In an evaporation cell, a crucible hangs by its lip from a ceramic front ring, and this part holds that ring up from a rear ring and keeps the heater's radiation in. Measured back from the cell's mouth, the front ring's rear face is at 7 mm and the rear ring's front face at 97 mm; both rings are 45.2 mm across, and the rear one has a collar 37.2 mm across that reaches 4.2 mm forward. A live heater cage 41 mm across, at up to 1500 °C, stands inside and a second shield of 45.4 mm bore outside, the full crucible weighs up to 0.55 kg, the cell points upward 40° off vertical in a vacuum of 1e-10 mbar, and 60 are needed a year.

At 1500 °C beside the heater, in a vacuum that must stay clean, steel is out. Tantalum melts near 3000 °C and hardly evaporates here. The part is a plain tube, rolled from 0.3 mm foil and seam-welded, because a solid bar would mostly become expensive chips.

It is 90 mm long, the distance between the two rings, and stands on their rims. The outside diameter is 45 mm. This leaves 0.2 mm to the outer shield and 1.7 mm to the live heater cage, which would short if it touched. The rear ring's collar lies well inside the 44.4 mm bore.

The thin wall is strong enough. A full crucible weighs 5.4 N, and 5.4 / (π × 44.7 × 0.3) = 0.13 MPa even if the cell stood upright.

Thin foil also conducts little heat to the rear: 57 W/m K × 42 mm² / 90 mm gives about 2.7 W for each 100 K along it.

The model, in CadQuery:

```python
"""Cell inner foil. Its front end lies on z = 0, 7 mm behind the cell's mouth, and z points to the rear."""

import cadquery as cq

SOURCE_REACH = 490
SOURCE_THROW = 250
CELL_MOUTH = SOURCE_THROW - SOURCE_REACH
CELL_FOIL = 0.3
CELL_CAN_D = 46
CELL_RING_THICK = 2
CRUCIBLE_FLOOR = -140
CELL_RINGS = (CELL_MOUTH + 5, CRUCIBLE_FLOOR - 3)
d = CELL_CAN_D - 1
wall = CELL_FOIL
length = CELL_RINGS[1] - CELL_RINGS[0] - CELL_RING_THICK

result = (
    cq.Workplane("XY")
    .circle(d / 2)
    .circle(d / 2 - wall)
    .extrude(length)
)
```
